Small box between a motor's side wall and its power socket. Datum: the housing's flat face z = 0, with the lead hole's centre as origin, x across and y along the motor.

- Housing: 11 mm lead hole; M4 threads at (±10, 0) for the box, whose screws have toothed washers 0.5 mm thick under their heads; an earth screw at (0, 10.5), whose washer is 8 mm across and which stands 6.2 mm high on the bare housing. The face is flat to x = ±14.7; 3.6 mm grooves follow at ±17.
- Gasket under the box: 1 mm, to be squeezed to 0.8
- Socket: 35 mm square flange, four M3 screws on a 27 mm square, gasket squeezed to 0.8; body 26 mm across behind the flange, solder cups reaching 9 mm back

The box must be earthed to the housing. Pull from an 11 mm cable. Dust and water jets. For 10,000 motors a year.

The box must seal at both ends, carry earth current and leave room for soldered leads. I die-cast it in A380, without side cores, then drill, tap and paint it.

It is 38 mm square with a round bore, 30 mm at the base and 31 at the top. That passes the 26 mm socket and leaves 0.5 mm beside the earth washer. Its height is 19 mm: the solder cups end 11.6 mm from the housing and the box screws' heads reach 8.8, so 2.8 mm lies between them.

Two ears, 3.5 mm thick, take the M4 screws. The window between them lets the earth lug lie on the housing itself. Under each ear a land 0.8 mm high reaches through the gasket. It sets the squeeze and makes metal contact for earth. Paint would break that contact, so the lands are masked before painting, and the housing is kept bare under them.

The weak spots are the ears, with about 1.1 mm of metal between screw hole and window, and the narrow flat beside the grooves, where sealing has to be tested.

CAD program (build123d, mm):

```python
"""Terminal box. Here z = 0 is its underside, 0.8 above the housing's face; the lands reach down to that face."""

from functools import cache
from math import cos, radians, sin, tan
from build123d import *

BOX_SIDE, BOX_H, BOX_BORE, BOX_FLOOR, BOX_WINDOW = 38, 19, 31, 3.5, 13  # terminal box
BOX_SCREW_R = 10
BOX_LAND_D = 6.5
POWER_GRID = 27
GASKET_GAP = 0.8
DRAFT = 1
PITCH = {1.6: 0.35, 2: 0.4, 2.5: 0.45, 3: 0.5, 4: 0.7, 5: 0.8, 6: 1, 8: 1.25}
CLEAR = {2: 2.4, 2.5: 2.9, 3: 3.4, 4: 4.5, 5: 5.5}
TAP_DEPTH = {"tie": 18, "cap": 6, "brake mount": 7.2, "spacer": 8, "socket": 6, "box": 9, "taper": 11, "leaf": 4.5, "board": 6.5}
UP, DOWN = (Align.CENTER, Align.CENTER, Align.MIN), (Align.CENTER, Align.CENTER, Align.MAX)


def lean(height, angle=DRAFT):
    return height * tan(radians(angle))


def turned(point, angle):
    c, s = cos(radians(angle)), sin(radians(angle))
    return (point[0] * c - point[1] * s, point[0] * s + point[1] * c, *point[2:])


def polar(radius, angles):
    return [turned((radius, 0), a) for a in angles]


def square(pitch):
    return [turned((pitch / 2, pitch / 2), a) for a in range(0, 360, 90)]


def hole(d, depth):
    Cylinder(d / 2, depth, align=DOWN, mode=Mode.SUBTRACT)


def tapped(d, depth):
    """A blind thread, with its core hole 1.5 pitches and a little deeper."""
    hole(d, depth)
    hole(d - PITCH[d], depth + 1.6 * PITCH[d])


BOX_SCREWS = polar(BOX_SCREW_R, (0, 180))


@cache
def terminal_box_casting():
    r = BOX_BORE / 2
    with BuildPart() as casting:
        with BuildSketch():
            RectangleRounded(BOX_SIDE, BOX_SIDE, 5)
        extrude(amount=BOX_H, taper=1.5)
        Cone(r - lean(BOX_H, 1.5), r, BOX_H, align=UP, mode=Mode.SUBTRACT)
        # Two ears take the screws; between them the earth lug lies on the housing itself
        with BuildSketch():
            Circle(r + 1)
            Rectangle(BOX_WINDOW, BOX_SIDE, mode=Mode.SUBTRACT)
        extrude(amount=BOX_FLOOR, taper=3)
        # Their lands reach through the gasket: they set its squeeze and earth the box, metal on metal
        with Locations(BOX_SCREWS):
            Cone(BOX_LAND_D / 2 - 0.05, BOX_LAND_D / 2 - 0.01, GASKET_GAP, align=DOWN)
    return casting.part


with BuildPart() as box:
    add(terminal_box_casting())
    with Locations([(x, y, BOX_FLOOR) for x, y in BOX_SCREWS]):
        hole(CLEAR[4], BOX_FLOOR + GASKET_GAP)
    with Locations([(x, y, BOX_H) for x, y in square(POWER_GRID)]):
        tapped(3, TAP_DEPTH["box"])

result = box.part
```
